This is the lower half of a drone's motor mount. Datum: the rotor's axis where it crosses the arm tube's.

- **Tube:** 50 mm outside, ending 38 mm outboard. The upper half mount sits on top.
- **Four M6 motor screws:** 19 mm in and out, 33 mm to each side, in 9 mm metal sleeves. They squeeze the tube with about 4 kN in all.
- **Cross pin:** 6 mm, from above, 19 mm outboard.
- **Motor controller:** hangs 32 mm below the axis. Screws 30 mm outboard and 48 mm inboard, 22 mm to each side. Plugs of 22 × 9 mm (31 mm to the left, looking outboard) and 15 × 18 mm (34 mm inboard). A 16 mm hose way, 9 mm inboard.
- **Covers:** small screws 41 mm to each side, 7 mm below the axis, 30 mm outboard and 40 mm inboard.
- **Lift:** 308 N.
- **Wet inside; made in our metal or plastics shop, moulded walls up to 4.5 mm; 2,000 a year.**

So many openings and screw points in one small body suit a moulding, and glass-filled nylon carries the squeeze.

It is an open box, 100 × 82 mm, with a 2.6 mm floor. Walls and ribs are cut to the tube's 50 mm round. They stop 0.2 mm short of the tube's axis, so that the clamp bears on the tube before it meets the upper half.

Round posts guide the sleeves. Their bores widen from 9.1 mm at the floor, so they leave the core. The pin's hole is blind, and the pin rests on the floor.

The plugs and the hose way pass through windows in the floor. Hollow bosses take the controller's tapping screws. Solid pads give the cover screws depth. They are 4.5 mm thick at the foot, which is the moulding limit: 5 mm would be 0.5 mm over it, and 4.5 mm still leaves 1.1 mm on each side of a pilot. Their 1.8 mm pilots are drilled afterwards, which saves side slides in the mould. A 4 mm hole drains the inboard end of the box, and the hose way drains the middle. The rib 19 mm outboard shuts off the outboard end, which would hold water with those two alone. So that end has its own 4 mm hole, drilled through the end wall 14 mm to the left. It cuts 0.5 mm into the floor, to let the last of the water out.

The part in CadQuery (millimetres):

```python
"""Seat clamp. z = 0 is its underside, 32 mm below the brief's datum; x runs outboard, y to the left."""

import math
import cadquery as cq

SIDES = (1, -1)


def tan(angle):
    return math.tan(math.radians(angle))


CORNER_R = 1.2
ROOT_R = 0.9
TUBE_D = 50
TUBE_END = 38
CLAMP_Z = -32
SEAT_HALF = 41
SEAT_WALL = 2.6
SEAT_GAP = 0.2
CLAMP_BACK = -62
PEG_X = 19
PEG_D = 6
PILLAR_D = 9
MOTOR_SCREWS = [(x * 19, y * 33) for x in SIDES for y in SIDES]
PHASE_Y = 31
POD_SCREWS = [(30, -7), (-40, -7)]
CASE_X = -9
CASE_SCREWS = [(x * 39, y * 22) for x in SIDES for y in SIDES]
CHIMNEY_D = 16
COUPLINGS = {"Phase": ((-CASE_X, PHASE_Y), (22, 9)),
             "Supply": ((-25, 0), (15, 18))}  # the controller plugs onto the seat clamp
SHELL_WALL = 2
STUB_D = 7
STUB_H = 8
PILOT_D = 2.8


def tub(x0, x1, y0, y1, radius, z0, z1, draft=1):
    """A block that narrows by its draft from z0 to z1."""

    def end(less, z):
        plan = cq.Sketch().rect(x1 - x0 - 2 * less, y1 - y0 - 2 * less)
        if radius:
            plan = plan.vertices().fillet(radius)
        return plan.moved(cq.Location(((x0 + x1) / 2, (y0 + y1) / 2, z)))

    return cq.Workplane("XY").placeSketch(end(0, z0), end(abs(z1 - z0) * tan(draft), z1)).loft(ruled=True)


def cones(spots, z, d, length, end_d):
    """Upright tapered rods that start at z."""
    cone = cq.Solid.makeCone(d / 2, end_d / 2, length, cq.Vector(0, 0, z))
    return cq.Workplane("XY").pushPoints(spots).eachpoint(lambda loc: cone.moved(loc))


def pads(x):
    """Pads for the covers' screws."""
    return tub(x - 2.25, x + 2.25, 29, SEAT_HALF - 1.8, 0, 1, top, 0.5).mirror("XZ", union=True)


def inside_corner(edge):
    """The edges around the floor, and those that rise where ribs, pillars, peg and pads meet each other or the walls."""
    c = edge.Center()
    if abs(c.z - SEAT_WALL) < 0.01:
        return True
    rising = 5 < c.z < top - 2
    on_rib = abs(abs(c.x) - PEG_X) < 1.5
    on_side_wall = abs(c.y) > 38 and -50 < c.x < 30
    return rising and (on_rib or on_side_wall)


CLAMP_SPOTS = [(CASE_X + x, y) for x, y in CASE_SCREWS]
height = -CLAMP_Z
top, w = height - SEAT_GAP, SEAT_WALL
outer, inner = (pads(x) for x, _ in POD_SCREWS)

# a ribbed box (its plate at z = 0) that reaches to just short of the tube's axis
clamp = (
    tub(CLAMP_BACK, TUBE_END, -SEAT_HALF, SEAT_HALF, 6, 0, top, 0.5)
    .cut(tub(CLAMP_BACK + w, TUBE_END - w, w - SEAT_HALF, SEAT_HALF - w, 3.5, w, top + 1, -0.5))
)
for x in (-PEG_X, PEG_X):
    clamp = clamp.union(tub(x - 1.2, x + 1.2, 1 - SEAT_HALF, SEAT_HALF - 1, 0, 1, top, 0.5))
clamp = (
    clamp
    .union(cones(MOTOR_SCREWS, 1, PILLAR_D + 5.4, top - 1, PILLAR_D + 4.5))
    .union(cones([(PEG_X, 0)], 1, PEG_D + 5, top - 1, PEG_D + 4.1))
    .union(inner)
)
clamp = clamp.edges().filter(inside_corner).fillet(CORNER_R)

tube = cq.Workplane("YZ", origin=(CLAMP_BACK - 1, 0, height)).circle(TUBE_D / 2).extrude(200)
clamp = (
    clamp
    .cut(cones(MOTOR_SCREWS, 0, PILLAR_D + 0.1, height, PILLAR_D + 0.95))
    .cut(cones([(PEG_X, 0)], w, PEG_D + 0.03, top, PEG_D + 0.85))
    .cut(tube)
    .union(outer)
)

# stubs for the case's screws
r, foot = STUB_D / 2, STUB_D / 2 + ROOT_R + 0.1
profile = (
    cq.Sketch()
    .polygon([(0, -0.5), (foot, -0.5), (foot, 0), (r, 0), (r - 0.2, STUB_H), (0, STUB_H), (0, -0.5)])
    .vertices(cq.selectors.NearestToPointSelector((r, 0, 0)))
    .fillet(ROOT_R)
)
stub = (
    cq.Workplane("XZ", origin=(0, 0, SEAT_WALL))
    .placeSketch(profile)
    .revolve(360, (0, 0, 0), (0, 1, 0))
    .val()
)
stubs = cq.Workplane("XY").pushPoints(CLAMP_SPOTS).eachpoint(lambda loc: stub.moved(loc))
pilots = (
    cq.Workplane("XY", origin=(0, 0, SEAT_WALL - SHELL_WALL - 1))
    .pushPoints(CLAMP_SPOTS)
    .circle(PILOT_D / 2)
    .extrude(STUB_H + SHELL_WALL + 2)
)
clamp = clamp.union(stubs).cut(pilots)

for (x, y), size in COUPLINGS.values():
    clamp = clamp.cut(
        cq.Workplane("XY", origin=(CASE_X + x, y, 0))
        .rect(*size)
        .extrude(SEAT_WALL + CORNER_R)
        .edges("|Z")
        .fillet(3)
    )

# for the hose, and a drain
clamp = (
    clamp
    .cut(cq.Workplane("XY", origin=(CASE_X, 0, 0)).circle(CHIMNEY_D / 2).extrude(SEAT_WALL + CORNER_R))
    .cut(cq.Workplane("XY", origin=(CLAMP_BACK + 6, 0, 0)).circle(2).extrude(SEAT_WALL))
)

screw_holes = (
    cq.Workplane("XZ", origin=(0, SEAT_HALF + 1, 0))
    .pushPoints([(x, z - CLAMP_Z) for x, z in POD_SCREWS])
    .circle(1.8 / 2)
    .extrude(10 + 1)
)
# drains the outboard end, which a rib shuts off
end_drain = cq.Workplane("YZ", origin=(TUBE_END + 1, 14, SEAT_WALL + 1.5)).circle(2).extrude(-(5 + 1))
clamp = clamp.cut(screw_holes).cut(screw_holes.mirror("XZ")).cut(end_drain)

result = clamp
```
